Two hardened steel idler gears in the knuckle of a robot finger share one axis and turn against each other at up to 18 rpm, and this piece passes the thrust of the first, about 150 N at peak, to the second. The gap between their flat faces is 0.8 mm under thrust, and a bush 10.97 mm across, thickening to 11.03 at the second gear, runs through it. The first gear has up to 0.1 mm of end play away from the second. The second gear's face is solid out to a radius of 8.15 mm, where a curved slot begins. The gears are greased, and 20 pieces a year are needed.

Steel on steel would scuff under this thrust, so a loose ring of phosphor bronze goes between the gears. Turned and parted off to 0.8 mm, it fills the gap, and the first gear's end play keeps it from being pinched.

The bore is 11.1 mm. That leaves 0.07 to 0.13 mm on the bush's diameter, so the ring centres itself but can turn with either gear. The outside is 16 mm, which keeps its edge 0.15 mm inside the slot, where it would otherwise catch and wear. The face between the two diameters is 104 mm², so 150 N gives only 1.4 MPa. It needs no grooves and no fixing, since the bush and the two gears hold it captive.

CAD program (CadQuery, mm):

```python
"""Idler washer. Passes the first idler's thrust to the second."""

import cadquery as cq

SLIP = 0.1  # the bore's room over the bush's nominal diameter
BUSH_FLANGE = 0.8
IDLER_FLANGE_D = 16
IDLER_BUSH_D = 11

IDLER_WASHER = (IDLER_BUSH_D + SLIP, IDLER_FLANGE_D, BUSH_FLANGE)


def make_ring(bore, outside, high):
    return cq.Workplane("XY").circle(outside / 2).circle(bore / 2).extrude(high)


result = make_ring(*IDLER_WASHER)
```
